Design the carrying handle for the ends of a pole-mounted circuit breaker. Each breaker has two, which makes 1,200 a year.

- The breaker may weigh 130 kg, and each handle takes half: 130 × 9.81 / 2 = 638 N.
- It swings in two tubes of 11 mm bore on the end wall. They share a level axis 7 mm from the wall and reach from 38 to 69 mm on either side of the middle. They can be slid on before they are welded down.
- When not in use it hangs down by its own weight, close to the wall.
- On one end an earth boss, 22 mm across, stands out 113 mm below the axis and 76 mm to one side. The hanging handle must clear it.
- On the other end a lid, 70 mm wide, stands 25 mm out from the wall, midway between the tubes. It reaches from 33 mm above the axis to 103 mm below it, and the handle there rests on it.
- A gloved hand needs an opening of at least 120 × 50 mm.
- It stays outdoors in rain, from −40 to +40 °C, and must not come loose.

Half of a 130 kg breaker hangs on this handle, so bending of the grip sets the rod. With 638 N in the middle of the 162 mm between the legs, the moment is 638 × 0.162 / 4 = 26 N m. In a 10 mm rod that makes about 263 MPa. S355 stands it; S235 would yield, and so would an 8 mm rod of S355, at over 500 MPa.

The handle is one rod with four bends. Its ends turn inward and lie 29 mm deep in the tubes. Once the tubes are welded to the wall, the ends can't slip out, and no pin or nut is needed.

The legs leave 152 mm between them, and the grip lies 84 mm clear of the tubes, enough for a glove. It hangs 96 mm below the axis, which leaves just under 2 mm to the earth boss, and still over 0.5 mm when it drops and slides in its tubes. On the other end the grip rests on the lid, and the handle leans out by 14°. The bends have a radius of 12 mm on the rod's middle line. Bent cold, their outside would stretch by 5 / 12, or 42%, and S355 is sure of only 22% before it breaks. So the rod is bent at red heat and cools in still air.

Against the rain the handle is painted with the box. Paint doesn't reach into the tubes, so they are greased afterwards.

The part in CadQuery (millimetres):

```python
"""Handle, hanging toward -y. The tubes' axis is x, and the origin is its middle."""

import cadquery as cq

HANDLE_D = 10
HANDLE_W = 162
HANDLE_DROP = 96
HANDLE_BEND = 12
KNUCKLE_Y = 38


def handle_path():
    side = HANDLE_W / 2
    end = KNUCKLE_Y + 2
    return (
        cq.Workplane("XY")
        .moveTo(end, 0)
        .lineTo(side - HANDLE_BEND, 0)
        .tangentArcPoint((side, -HANDLE_BEND), relative=False)
        .lineTo(side, -HANDLE_DROP + HANDLE_BEND)
        .tangentArcPoint((side - HANDLE_BEND, -HANDLE_DROP), relative=False)
        .lineTo(-side + HANDLE_BEND, -HANDLE_DROP)
        .tangentArcPoint((-side, -HANDLE_DROP + HANDLE_BEND), relative=False)
        .lineTo(-side, -HANDLE_BEND)
        .tangentArcPoint((-side + HANDLE_BEND, 0), relative=False)
        .lineTo(-end, 0)
        .wire()
    )


path = handle_path()
handle = (
    cq.Workplane("YZ", origin=(KNUCKLE_Y + 2, 0, 0))
    .circle(HANDLE_D / 2)
    .sweep(path)
)

result = handle
```
